- Purpose: brings the end of a motor coil to a circuit board.
- The pin is held in a moulded plastic wall that grips its lowest 1.4 mm.
- Above the wall, 0.9 mm is free for wrapping 0.236 mm enamelled wire, 0.283 mm over the enamel.
- Next comes a board 0.8 mm thick, with a 0.8 mm plated hole. The pin should just show on the far side.
- Current: 0.8 A continuous, 2.4 A peak.
- Wire and board are both soldered to it, and resin then covers the joint.
- Twelve per motor, 1.2 million a year.

The length adds up from the neighbours: 1.4 in the wall, 0.9 for the wire, 0.8 through the board and 0.1 beyond it, which makes 3.2 mm.

I choose round brass wire, 0.6 mm across. It leaves 0.1 mm all round in the board's hole, enough for solder and for small errors when twelve pins enter together. At 2.4 A it carries 8.5 A/mm² over a very short length. The free part takes three turns of the coil's wire.

C260 cuts cleanly, and a tin coat helps both solder joints. Each end has a 0.1 mm chamfer. With both ends alike, the pin can be fed into the mould either way up.

The model, in build123d:

```python
"""Terminal pin."""

import math
from build123d import *

Z_CORE = 37.2
REAR_WALL = (1.3, 5.6, 3.1)
TERMINAL_D = 0.6
TERMINAL_TIP = 0.1
TERMINAL_FOOT = 0.8
TERMINAL_THROUGH = 0.1
RING_BOARD_T = 0.8
Z_RING_BOARD = Z_CORE - REAR_WALL[2] - RING_BOARD_T


def outline(corners, plane=Plane.XY):
    """A sketch from corners (x, y) or (x, y, radius)."""
    with BuildSketch(plane) as sketch:
        with BuildLine():
            Polyline(*[c[:2] for c in corners], close=True)
        make_face()
        for x, y, radius in (c for c in corners if len(c) > 2):
            fillet(sketch.vertices().sort_by_distance((x, y, 0))[0], radius)
    return sketch.sketch


def chamfered(points):
    """A path whose corners (x, y, size) are cut off."""
    path = []
    for k, (x, y, *size) in enumerate(points):
        for u, v, *_ in (points[k - 1], points[(k + 1) % len(points)]) if size else ():
            share = size[0] / math.hypot(u - x, v - y)
            path.append((x + (u - x) * share, y + (v - y) * share))
        path += [] if size else [(x, y)]
    return path


def section(points):
    """The half section (radius, z) of a round piece."""
    return outline(chamfered(points), Plane.XZ)


TERMINAL_L = Z_CORE - TERMINAL_FOOT - Z_RING_BOARD + TERMINAL_THROUGH

with BuildPart() as pin:
    revolve(section([(0, 0), (TERMINAL_D / 2, 0, TERMINAL_TIP), (TERMINAL_D / 2, TERMINAL_L, TERMINAL_TIP), (0, TERMINAL_L)]), Axis.Z)

result = pin.part
```
